One pivot should serve two joints of a folding step ladder, four pivots per ladder, 80,000 a year.

Stack-ups, from the free face of the steel into the wood:
- rear leg hinge: 2 mm steel plate, then 17.6 mm of pine; turns through 32 degrees;
- spreader link: 3 mm steel link, then 16.6 mm of pine; turns through about 95 degrees.

Each joint needs 0.2 mm of play on both sides of the steel and must stay free for life, although it is closed for good at assembly. The holes can be drilled to suit. The steel loads the pivot sideways with up to 310 N, at one end of the stack, so it must not tilt in the wood. Storage is damp.

Both stacks come to 20 mm with their play, so one shoulder rivet fits both. It is cold headed from C10C, which is soft enough to peen, and zinc plated.

The full 8 mm shank is 20 mm long and passes through steel and wood alike. The wood sees 310 / (8 × 16.6) = 2.3 MPa on average, and the tail carries no sideways load. A head 18 mm across and 3 mm thick spreads over the steel and helps to keep the rivet upright; its edge is rounded to 2 mm.

At the other end the shank steps down to a 6 mm tail. A 1.6 mm washer sits against that shoulder, and the tail is peened over it to 9.5 mm. The hammer thus closes the tail on the washer and not on the joint, so the play stays at 0.2 mm as long as the tail is spun over or peened with light blows. A heavy blow would also shorten and swell the shank, which is of the same soft steel, and could bind the joint.

The model, in FreeCAD:

```python
"""Hinge rivet. Shoulder rivet: the full shank carries both pieces; the tail only keeps a washer on."""

import FreeCAD as App
import Part
from FreeCAD import Vector

PIVOT_D, PIVOT_HEAD_D, PIVOT_HEAD_H, PIVOT_HEAD_R = 8, 18, 3, 2
SHORT_PIVOT = 20
TAIL_D = 6
PEEN_D = 9.5
PEEN_H = 2
WASHER_6 = (6.4, 18, 1.6)
shank = SHORT_PIVOT
peened = True

tail = WASHER_6[2] + (0 if peened else PEEN_H * (PEEN_D / TAIL_D) ** 2)
down = Vector(0, 0, -1)

head = Part.makeCylinder(PIVOT_HEAD_D / 2, PIVOT_HEAD_H)
top_edges = [e for e in head.Edges if abs(e.CenterOfMass.z - PIVOT_HEAD_H) < 1e-6]
head = head.makeFillet(PIVOT_HEAD_R, top_edges)

sections = [
    Part.makeCylinder(PIVOT_D / 2, shank, Vector(0, 0, 0), down),
    Part.makeCylinder(TAIL_D / 2, tail, Vector(0, 0, -shank), down),
]
if peened:
    sections.append(Part.makeCylinder(PEEN_D / 2, PEEN_H, Vector(0, 0, -shank - tail), down))

result = head.multiFuse(sections).removeSplitter()
Part.show(result)
```
